- What it does: closes the opening under a drone's hull and carries the power board, so that both come out together.
- Datum: centre of the opening, on the hull's outer face. z points into the hull.
- Opening: 91 × 75, corner radius 4.
- Hull fixing points: M3 threads at x = ±51, y = ±33.
- Power board: 88 × 72, four M3 holes on a 30.5 square about the datum. Soldered leads and cooling air need space beneath it.
- Room outside: the flat belly is 113 wide and ends 42 ahead of the datum. A tether clip begins 42 behind it.
- Load: the board's weight and the pull of its plugs.
- Rain from outside, 45 °C.
- 100 needed a year.

One piece has to be both lid and board carrier, so it is sintered in PA12 with its posts up. The outer plate is 112 × 82 × 2.5 mm, which just covers the fixing points and stays inside the flat belly. Its outer edge is chamfered 1 mm.

A rim 4 mm high enters the opening with 0.3 mm of play a side. It locates the hatch before any screw is in, and it stiffens the plate.

Four posts, 7.4 mm in diameter, hold the board 10 mm above the datum. That leaves room for solder and air below it. Each has a 4 mm hole, 6.5 mm deep, for a threaded insert, because the board will be removed more often than threads in bare nylon would stand.

CAD program (OpenSCAD, mm):

```openscad
// Belly hatch.

$fn = 96;

PRINT_PLAY = 0.3;
HATCH_SIZE = [112, 82];
HATCH_WAY = [91, 75];
HATCH_T = 2.5;
HATCH_POST_H = 10;
HATCH_SCREWS = [for (y = [-33, 33], x = [-51, 51]) [x, y]];
POWER_PATTERN = 30.5;
POWER_HOLES = [for (y = [-1, 1], x = [-1, 1]) [x, y] * POWER_PATTERN / 2];

rim = [for (size = HATCH_WAY) size - 2 * PRINT_PLAY];
rim_h = 4;
eps = 0.01;

module rounded_rectangle(size, r) {
    offset(r = r)
        square([size[0] - 2 * r, size[1] - 2 * r], center = true);
}

// Rounded plate standing on z = 0, with its lower outer edge chamfered by c
module chamfered_plate(size, r, h, c) {
    hull()
        for (x = [-1, 1], y = [-1, 1])
            translate([x * (size[0] / 2 - r), y * (size[1] / 2 - r), 0]) {
                cylinder(r1 = r - c, r2 = r, h = c);
                translate([0, 0, c])
                    cylinder(r = r, h = h - c);
            }
}

module plate() {
    difference() {
        translate([0, 0, -HATCH_T])
            chamfered_plate(HATCH_SIZE, 5, HATCH_T, 1);
        for (p = HATCH_SCREWS)
            translate([p[0], p[1], -HATCH_T - eps])
                cylinder(r = 1.7, h = HATCH_T + 2 * eps);
    }
}

module rim_wall() {
    difference() {
        translate([0, 0, rim_h])
            mirror([0, 0, 1])
                chamfered_plate(rim, 3.7, rim_h + eps, 0.8);
        translate([0, 0, -2 * eps])
            linear_extrude(height = rim_h + 3 * eps)
                rounded_rectangle([rim[0] - 4, rim[1] - 4], 1.7);
    }
}

module post() {
    difference() {
        translate([0, 0, -eps])
            cylinder(r = 3.7, h = HATCH_POST_H + eps);
        translate([0, 0, HATCH_POST_H - 6.5])
            cylinder(r = 2, h = 6.5 + eps);
    }
}

union() {
    plate();
    rim_wall();
    for (p = POWER_HOLES)
        translate(p)
            post();
}
```
